Stations run forward from the motor's mounting face; a second number is the place across, positive toward the far side.
- Job: joins motor to barrel, encloses the coupling and passes screw thrust to two side pivots. 600 a year.
- Motor: 94 mm square flange with 7.5 mm corner chamfers, 70 × 2 mm pilot, four M5 screws on a 75 mm square.
- Coupling: 30 mm across, 4 to 39. Its clamp screw (33.5, −9.5) and a locknut's set screw (42.5, 0) are turned from above.
- Bearing pair: 32 mm outside, 50 to 70. A 49 mm retainer, front face at 48.5 and a 1.5 mm nose ahead of it in the bearing seat, clamps it with four M4 on a 28 mm square.
- Pivots: station 57, faces 68 mm apart, 13 mm shoulders sunk 2 mm, M10 × 1.
- Barrel: starts at 72; 66 mm square, 50 mm bore, M6 threads on a 48 mm square. A 46 × 36 × 2 mm buffer faces it.
- Top: a box, 34 mm along by 60 across and centred at 34, on two M3 (36, ±24) and an M4 earth screw (44.5, +24).
- Far side: M4 at 30, 8 mm above and below centre.
- Thrust: 2,830 N either way.

Bearing seat, pilot and barrel spigot must share one axis, so I mill the housing from 6061. At 600 a year this needs no casting tool.

A 12 mm flange matches the motor's in outline, and a 68 mm square body sets the pivot faces. The 50 mm cavity clears the coupling and retainer. It ends at 48.9, so the retainer stands 0.4 mm clear and presses only on the bearings.

In front of the bearings a shoulder 3 mm thick takes the pull: 2,830 / (π × 32 × 3) = 9.4 MPa in shear.

The barrel's screws go in from the motor side. Their 11 mm head holes are 24 mm deep and leave 3.4 mm of wall to the cavity.

An 18 × 17 mm window in the top reaches both the clamp screw and the set screw, and the box covers it afterwards. A 2 mm spigot centres the barrel, with a 1 mm recess in its end for the buffer.

The model, in build123d:

```python
"""Housing. Z is the station, from the motor's mounting face; X runs to the far side and Y up."""

from build123d import *

LEAD_IN = 0.5
SLIP = 0.04
CLEAR = {2.5: 2.9, 3: 3.4, 4: 4.5, 6: 6.6}
PIVOT_AT = 57
FLANGE = 94
FLANGE_CORNER = 7.5
MOTOR_HOLES = 75
PILOT_D = 70
HOUSING, HOUSING_L, HOUSING_FLANGE, CORNER_R = 68, 72, 12, 5
CAVITY_D, REGISTER_DEPTH, SHOULDER_D = 50, 3, 27
THRUST_BEARING, THRUST_AT = (12, 32, 10), 50  # two 7201
THRUST_END = THRUST_AT + 2 * THRUST_BEARING[2]
RETAINER_T = 4
RETAINER_NOSE = 1.5
RETAINER_HOLES = 28
RETAINER_TAP = 10
RETAINER_AT = THRUST_AT - RETAINER_NOSE - RETAINER_T
CAVITY_END = RETAINER_AT + RETAINER_T + 0.4  # the retainer bears on the outer rings even when both are 0.12 narrow
WINDOW, WINDOW_AT, WINDOW_OFF, WINDOW_R = (18, 17), 37.5, -5, 4.5  # for the clamp and lock screws, under the box
SPIGOT_H, BUFFER, BUFFER_SUNK = 2, (36, 46, 2), 1
BARREL_HOLES, BARREL_SCREW_AT, HEAD_ROOM = 48, 24, 11
PIVOT_THREAD = (10, 1)
PIVOT_SUNK = 2
PIVOT_TAP = 15.5
PIVOT_DRILL = 17
CLIP_SCREW, BOND_SCREW = (30, 8), (30, -8)  # station and height on the far side, for the supply's clip and a second earth
BORE = 50
PIVOT_D = 13
BOX_AT = 34
BOX_SCREWS = [(2, -BARREL_HOLES / 2), (2, BARREL_HOLES / 2)]
EARTH_STUD = (10.5, BARREL_HOLES / 2)


def square(pitch, across=None):
    """The four corners of a hole pattern."""
    return [(a * pitch / 2, b * (across or pitch) / 2) for a, b in ((1, 1), (-1, 1), (-1, -1), (1, -1))]


def disc(d, z0, z1, mode=Mode.ADD):
    """A round feature along Z on the piece being built."""
    with Locations((0, 0, (z0 + z1) / 2)):
        Cylinder(d / 2, abs(z1 - z0), mode=mode)


def bore(d, z0, z1):
    disc(d, z0, z1, Mode.SUBTRACT)


def rims(piece, *places):
    """The round edges about Z at each (diameter, z)."""
    return [e for e in piece.edges().filter_by(GeomType.CIRCLE) for d, z in places
            if abs(2 * e.radius - d) < 1e-3 and (e.arc_center - Vector(0, 0, z)).length < 1e-3]


def flange_outline():
    with BuildSketch() as s:
        Rectangle(FLANGE, FLANGE)
        chamfer(s.vertices(), FLANGE_CORNER)
    return s.sketch


nose = HOUSING_L + SPIGOT_H
with BuildPart() as p:
    extrude(flange_outline(), HOUSING_FLANGE)
    with BuildSketch():
        RectangleRounded(HOUSING, HOUSING, CORNER_R)
    extrude(amount=HOUSING_L)
    disc(BORE - SLIP, HOUSING_L, nose)
    bore(PILOT_D, 0, REGISTER_DEPTH)
    bore(CAVITY_D, 0, CAVITY_END)
    bore(THRUST_BEARING[1], 0, THRUST_END)
    bore(SHOULDER_D, 0, nose)
    bore(BUFFER[1], nose - BUFFER_SUNK, nose)
    chamfer(rims(p, (PILOT_D, 0), (THRUST_BEARING[1], CAVITY_END), (BORE - SLIP, nose)), LEAD_IN)
    with Locations(*square(MOTOR_HOLES)):
        bore(5, 0, HOUSING_FLANGE)
    with Locations(*square(BARREL_HOLES)):
        bore(CLEAR[6], 0, HOUSING_L)
        bore(HEAD_ROOM, 0, BARREL_SCREW_AT)
    with Locations(*square(RETAINER_HOLES)):
        bore(4, CAVITY_END, nose)
        bore(CLEAR[4], CAVITY_END + RETAINER_TAP, nose)
    with Locations(Location((0, 0, PIVOT_AT), (0, 90, 0)), Location((0, 0, PIVOT_AT), (0, -90, 0))):
        bore(PIVOT_D, HOUSING / 2 - PIVOT_SUNK, HOUSING / 2)
        bore(PIVOT_THREAD[0], HOUSING / 2 - PIVOT_TAP, HOUSING / 2)
        bore(PIVOT_THREAD[0] - PIVOT_THREAD[1], HOUSING / 2 - PIVOT_DRILL, HOUSING / 2)
    with Locations(*[Location((0, height, station), (0, 90, 0)) for station, height in (CLIP_SCREW, BOND_SCREW)]):
        bore(4, 0, HOUSING / 2)
    with BuildSketch(Plane.XZ.offset(-HOUSING / 2)), Locations((WINDOW_OFF, WINDOW_AT)):
        RectangleRounded(*WINDOW, WINDOW_R)
    extrude(amount=HOUSING / 2, mode=Mode.SUBTRACT)
    with BuildSketch(Plane.XZ.offset(-HOUSING / 2)):
        with Locations(*[(y, BOX_AT + x) for x, y in BOX_SCREWS]):
            Circle(3 / 2)
        with Locations((EARTH_STUD[1], BOX_AT + EARTH_STUD[0])):
            Circle(4 / 2)
    extrude(amount=(HOUSING - BARREL_HOLES) / 2, mode=Mode.SUBTRACT)

result = p.part
```
